- Sits at each end of a permanent-magnet rotor: holds the core's sheets together and gives the magnets' banding tape somewhere to end.
- Datum: end face of the core, z = 0, outward positive.
- Shaft seat: 48.04 mm, 8 long.
- Core: 81 mm outside. Magnets round it reach radius 52.5 and must not be short-circuited magnetically.
- Tape: 0.4 thick, wound wet over the magnets and down onto this part. A glued ring, finishing at radius 52.9, then covers the tape's edge from z = 4.5 outward.
- The rotor enters through a 107 mm bore.
- The nearest fixed piece in front of it stands at z = 25.
- Balancing putty needs a place where rotation holds it.
- 2,000 rpm, about 100 °C. 6,000 a year.

Ordinary steel against the magnets' ends would lead their flux round the air gap. The plate is therefore austenitic stainless, in the free-cutting grade 303, and turned from hollow bar since every surface is round.

The disc is 6 mm thick with a 48 mm bore, pressed on with 0.04 mm. It starts at radius 52.5, flush with the magnets, and slopes to radius 50 between z = 1.5 and 4.5. The tape follows that slope without a sharp edge to cut it, and the step leaves room for the covering ring inside the rotor's outline.

A rim runs on to z = 14, between radius 47 and 50. The tape ends on its outside. Its inside is a pocket for balancing putty, which rotation presses outward against the rim.

The model, in CadQuery:

```python
"""Rotor end plate."""

import cadquery as cq

LEAD = 0.6  # lead-in chamfers
CORE_D = 81
MAGNET_T = 12
MAGNET_R = CORE_D / 2 + MAGNET_T
END_PLATE_BORE, END_PLATE_T, END_RIM_L, END_RIM_R, END_STEP = 48, 6, 14, (47, 50), 3

END_PLATE_OUTSIDE = [(END_RIM_R[1] - LEAD, END_RIM_L), (END_RIM_R[1], END_RIM_L - LEAD), (END_RIM_R[1], END_STEP + 1.5), (MAGNET_R, END_STEP - 1.5), (MAGNET_R, 0)]
END_PLATE_INSIDE = [(END_RIM_R[0], END_RIM_L), (END_RIM_R[0], END_PLATE_T + 2), (END_RIM_R[0] - 2, END_PLATE_T), (END_PLATE_BORE / 2 + LEAD, END_PLATE_T), (END_PLATE_BORE / 2, END_PLATE_T - LEAD)]

plate = (
    cq.Workplane("XZ")
    .polyline([*END_PLATE_OUTSIDE[::-1], *END_PLATE_INSIDE, (END_PLATE_BORE / 2, LEAD), (END_PLATE_BORE / 2 + LEAD, 0)])
    .close()
    .revolve(360, (0, 0), (0, 1))
)

result = plate
```
